A shock absorber is set too far back for its own rod to reach the piston that it brakes, and this piece bridges the distance. The rod is 3 mm in diameter, stands 10 mm out of the absorber's front face and can be pushed in 5 mm. The far end of the striker must lie 25.2 mm from that face with the rod out. It moves inside a 5.5 mm bore without touching it. It meets a flat piston face of aluminium 6061 at up to 77 mm/s and presses with 425 N, once a second, in compressed air at 10 bar. Each product has two absorbers, which makes 400 strikers a year.

The soft face is the piston's, so contact area comes first. At 5 mm diameter with 0.3 mm chamfers, the end is a 4.4 mm circle of 15.2 mm², and 425 N gives 28 MPa. A 3 mm rod end with the same chamfer would press with 94 MPa. The 5.5 mm bore then leaves 0.25 mm all round.

The rod enters a 3.02 mm hole 4 mm deep, bored with a flat floor. Its end bears on that floor, so the retaining compound only keeps the striker on and carries none of the blow.

The length follows: 25.2 − 10 + 4 = 19.2 mm. With the rod pushed in its full 5 mm, the striker's back end still stands 1 mm clear of the absorber.

Stainless 303 turns well and needs no coating in moist air. It is turned from bar, bored, parted off and faced.

The part in CadQuery (millimetres):

```python
"""Striker. The face that meets the piston is z = 0, the rod enters from below."""

import cadquery as cq

LEAD = 0.3  # lead-in of small fits
SLEEVE_L = 32.5
ABSORBER_SEAT = 12
ROD_D = 3
ROD_OUT = 10
ROD_STROKE = 5
ROD_RESERVE = 0.3
ROD_TRAVEL = ROD_STROKE - ROD_RESERVE
STRIKER_D = 5
STRIKER_SEAT = 4
STRIKER_PLAY = 0.02
STRIKER_L = SLEEVE_L - ABSORBER_SEAT + ROD_TRAVEL - ROD_OUT + STRIKER_SEAT

striker = (
    cq.Workplane("XY")
    .circle(STRIKER_D / 2)
    .extrude(-STRIKER_L)
    .edges("%CIRCLE")
    .chamfer(LEAD)
    .faces("<Z")
    .workplane()
    .hole(ROD_D + STRIKER_PLAY, STRIKER_SEAT)
)

result = striker
```
